- Carries the oven and casing of a heated vacuum gauge on its inlet tube. A capsule on top of the tube holds a taut foil, which no fixing force may reach.
- Datum: the oven base's floor, facing up.
- Inlet tube: nickel alloy 625, 12.7 mm outside, 1.2 mm wall, upright on the axis. The process gas stays inside it.
- Oven base: its 32.1 mm bore runs 8 mm down from the floor. Four M3 screws come up through it on a 41 mm circle and end 3 mm above the floor.
- Capsule: 52 mm across, its underside 4 mm above the floor. It is fitted after this part.
- Room above the floor: 54 mm across.
- Load: 100 N sideways on the casing, 82 mm above the floor, or 8.2 N·m.
- Runs at 45 °C in air.
- 4,000 a year.

The tube has to carry 8.2 N·m without anything touching the capsule, so this is a collar welded to the tube below it. It is turned from 304L, which welds to alloy 625. No gas reaches it, so it needs no dearer alloy.

- **Plate:** 48 mm across and 3 mm thick, which leaves 1 mm of air under the capsule.
- **Threads:** four M3 holes go right through, giving six turns each. In the worst direction one screw pulls against the opposite one, 41 mm away: 8,200 / 41 = 200 N.
- **Hub:** 32 mm across and 4 mm deep, it centres the oven base within 0.05 mm. A 0.3 mm chamfer leads it in.
- **Lip:** below the hub, a 15.2 mm lip runs 2 mm down the tube. Round the 12.8 mm bore its wall is 1.2 mm, like the tube's, so both heat evenly in the weld.

The part in CadQuery (millimetres):

```python
"""Mount flange. It carries oven and housing on the inlet tube. The capsule stands free above it, so that no screw's force reaches the foil."""

from math import cos, pi, sin
import cadquery as cq

GLAND_D = 15.2
TUBE_SEAT = 12.8
EDGE = 0.3
MOUNT_D, MOUNT_T, MOUNT_HUB_D, MOUNT_HUB_L, MOUNT_LIP_L = 48, 3, 32, 4, 2
MOUNT_R = 20.5
MOUNT_SCREWS = 4
MOUNTS = [(MOUNT_R * cos(a), MOUNT_R * sin(a)) for a in (pi * (2 * i + 1) / MOUNT_SCREWS for i in range(MOUNT_SCREWS))]

flange = (
    cq.Workplane("XY")
    .circle(MOUNT_D / 2)
    .extrude(MOUNT_T)
    .faces("<Z")
    .workplane()
    .circle(MOUNT_HUB_D / 2)
    .extrude(MOUNT_HUB_L)
    .faces("<Z")
    .edges()
    .chamfer(EDGE)
    .faces("<Z")
    .workplane()
    .circle(GLAND_D / 2)
    .extrude(MOUNT_LIP_L)
    .faces(">Z")
    .workplane()
    .hole(TUBE_SEAT)
    .pushPoints(MOUNTS)
    .hole(3)
)

result = flange
```
